A toy digging arm stands free on a table, and this piece is all that keeps it from falling over.
- It carries two upright plates, each 2.5 mm thick, with 16.4 mm between them, centred on the base's width.
- Each upright ends in a tongue 19 mm wide and 2.3 mm long, slit for two screws that enter from below, 12 mm apart. The screws have 6 mm washer heads, 1.9 mm high.
- The arm holds 20 g up to 185 mm ahead of the tongues' middle.
- Four foam feet, 12 × 12 × 3 mm, stick on underneath, flush with the front and rear edges, their middles 13 mm in from the sides.
- It may cover 150 × 120 mm of desk at most.
- It is used indoors, gets splashed, and is handled by children.
- 20,000 are needed a year.

Tipping decides this piece. The plate is 135 × 100 mm, and the uprights stand 37 mm from its rear edge, so 98 mm lies ahead of them. The load then overhangs the front edge by 185 − 98 = 87 mm. With the uprights in the middle it would overhang by 117.5 mm. At 87 mm, 20 g pulls with 20 × 87 = 1,740 g·mm. The plate weighs about 17 g, centred 67.5 mm behind the front edge, so it holds 17 × 67.5 ≈ 1,150 g·mm by itself. The weight of the uprights, the arm and its water-filled hoses, which hang behind, must hold the rest. With them the toy tips at 21 g at full reach: 20 g stands, but with only 1 g in hand.

It is laser-cut from 2.5 mm plywood: one flat outline and two slots, with nothing to finish by hand. The slots are 19.3 × 2.8 mm, which gives the tongues 0.3 mm of play. The tongues end 0.2 mm inside the plate, so the screw heads bear on the plate and pull the uprights down. A 6 mm head covers a 2.8 mm slot with 1.6 mm to spare on each side. The heads stay inside the 3 mm height of the feet. The corners are rounded to 3 mm for small hands.

The model, in CadQuery:

```python
"""Base."""

import cadquery as cq

PLY = 2.5  # basswood model plywood
PLAY = 0.3  # of a tab in its slot
SLOT_W = PLY + PLAY
END_PLAY = 0.3  # between plates that turn on each other
RAM_D = 10.8
BASE_L, BASE_W, BASE_R = 135, 100, 3
POST_FROM_REAR = 37
POST_GAP = RAM_D + 2 * (PLY + END_PLAY)  # between the uprights: a syringe's barrel, a plate on each side of it, and play
POST_TAB = 19

base = (
    cq.Workplane("XY")
    .center(BASE_L / 2 - POST_FROM_REAR, 0)
    .rect(BASE_L, BASE_W)
    .extrude(PLY)
    .edges("|Z")
    .fillet(BASE_R)
)

slots = (
    cq.Workplane("XY")
    .rarray(1, POST_GAP + PLY, 1, 2)
    .rect(POST_TAB + PLAY, SLOT_W)
    .extrude(PLY)
)

result = base.cut(slots)
```
